Each wheel of a patrol robot has its motor and brake inside the hub, on a fixed axle held from one side only. From the wheel's middle plane, the supporting plate lies 39 to 45.35 mm inboard and has a 12.3 mm hole with flats 10.25 mm apart. A 12 mm bore bearing sits 25 to 33 mm inboard, with a loose sleeve between it and the plate. A second such bearing sits 21 to 29 mm outboard and must float against a 1 mm spring washer. Stator and brake have 15 mm bores with 5 mm keyways and fill the length from 6 mm inboard to 16 mm outboard. The motor's 5 mm lead must get from a 30 mm recess in the stator, 6 to 19 mm inboard, to the inboard side of the plate. The wheel brings 319 N upward at its middle, 255 N sideways at 65 mm radius and 4 N m of torque. We need 300 a year.

One-sided support puts the greatest bending at the plate: 319 × 39 + 255 × 65 = 29 N m. The 12 mm section there, less its flats and bore, has a modulus of about 158 mm³, so it sees some 183 MPa. But the axle has 0.3 mm of play in the plate's hole, so it is the nut's clamp that carries the bending into the plate. The sleeve's end face, 16 mm outside and 12.3 mm inside, has a modulus of 3.2 mm times its area, so it stays closed all round with 29 000 / 3.2 = 9.1 kN. That takes about 18 N m on the nut, plus the drag of its locking ring. The 8.6 mm neck beside the thread has only 33 mm² left round the bore, and sees some 270 MPa from the clamp alone. That calls for 42CrMo4, quenched and tempered, and not mild steel.

The axle is turned from both ends; flats, keyway and slot are milled. A 17 mm collar from 25 to 6 mm inboard does two jobs: the inner bearing is clamped against one end, and the stator stops on the other. A nut on the M10 x 1 end pulls plate, sleeve and bearing ring together, and flats 10 mm across take the torque. Outboard, the 15 mm seat ends at 20 mm, which leaves the spring washer its 1 mm, and the bearing slides on 11.98 mm.

The lead runs in a 5.6 mm bore and leaves it through a slot 6 mm wide and 16 mm long in the collar, where the section is thickest.

The part in FreeCAD (millimetres):

```python
"""Axle. The stator stops on the collar. The lead sweeps out of the bore through a slot in it."""

import FreeCAD as App
import Part
from FreeCAD import Vector

BOTH = (-1, 1)


def pair(half, centre=0):
    return (centre - half, centre + half)


THICK = 6.35
LEAD_IN = 0.5
HUB_FLOOR = -25
COVER_IN = 21
AXLE_D, AXLE_SEAT, AXLE_COLLAR, COLLAR_END, AXLE_FLATS, AXLE_END = 12, 15, 17, -6, 10, -58
AXLE_BORE = 5.6
AXLE_BORE_END = -15
LEAD_SLOT = (6, -23.5, -7.5)
KEY, KEY_Z, KEY_DEPTH, WAVE_GAP = (5, 20), 6, 3, 1  # DIN 6885 A, 5 x 5 x 20
BEARINGS = {"6001": (12, 28, 8), "6003": (17, 35, 10), "688": (8, 16, 5), "6800": (10, 19, 5), "6806": (30, 42, 7)}
FORK_Y = -39
AXLE_NECK, FLATS_END = FORK_Y - THICK + 0.5, FORK_Y + 0.5


def turned(corners):
    """The half section (radius, z) of a round piece, to revolve about z."""
    points = [Vector(x, 0, z) for x, z in corners]
    return Part.Face(Part.makePolygon(points + points[:1]))


def axle_slot(width, z0, z1, x, depth):
    """A slot along the axle, extruded from x toward +x."""
    half = width / 2
    a, b = Vector(x, -half, z0 + half), Vector(x, -half, z1 - half)
    c, d = Vector(x, half, z1 - half), Vector(x, half, z0 + half)
    wire = Part.Wire([
        Part.LineSegment(a, b).toShape(),
        Part.Arc(b, Vector(x, 0, z1), c).toShape(),
        Part.LineSegment(c, d).toShape(),
        Part.Arc(d, Vector(x, 0, z0), a).toShape(),
    ])
    return Part.Face(wire).extrude(Vector(depth, 0, 0))


r, fork, tip, shoulder = AXLE_D / 2, AXLE_NECK, COVER_IN + BEARINGS["6001"][2], COVER_IN - WAVE_GAP
seat, collar = AXLE_SEAT / 2, AXLE_COLLAR / 2

axle = turned([
    (0, tip),
    (r - 0.01 - LEAD_IN, tip), (r - 0.01, tip - LEAD_IN),
    (r - 0.01, shoulder),
    (seat - LEAD_IN, shoulder), (seat, shoulder - LEAD_IN),
    (seat, COLLAR_END),
    (collar, COLLAR_END),
    (collar, HUB_FLOOR + 0.3), (collar - 0.3, HUB_FLOOR),
    (r, HUB_FLOOR),
    (r, fork + LEAD_IN), (r - LEAD_IN, fork),
    (4.3, fork),
    (4.3, fork - 2),
    (5, fork - 2),  # M10 x 1
    (5, AXLE_END + 0.7), (5 - 0.7, AXLE_END),
    (0, AXLE_END),
]).revolve(Vector(0, 0, 0), Vector(0, 0, 1), 360)

for s in BOTH:
    corner = Vector(min(s * AXLE_FLATS / 2, s * AXLE_D), -AXLE_D, fork)
    axle = axle.cut(Part.makeBox(AXLE_D - AXLE_FLATS / 2, 2 * AXLE_D, FLATS_END - fork, corner))
axle = axle.cut(Part.makeCylinder(AXLE_BORE / 2, AXLE_BORE_END - AXLE_END, Vector(0, 0, AXLE_END)))
axle = axle.cut(axle_slot(*LEAD_SLOT, 0, AXLE_COLLAR))
axle = axle.cut(axle_slot(KEY[0], *pair(KEY[1] / 2, KEY_Z), seat - KEY_DEPTH, KEY[0]))

result = axle.removeSplitter()
Part.show(result)
```
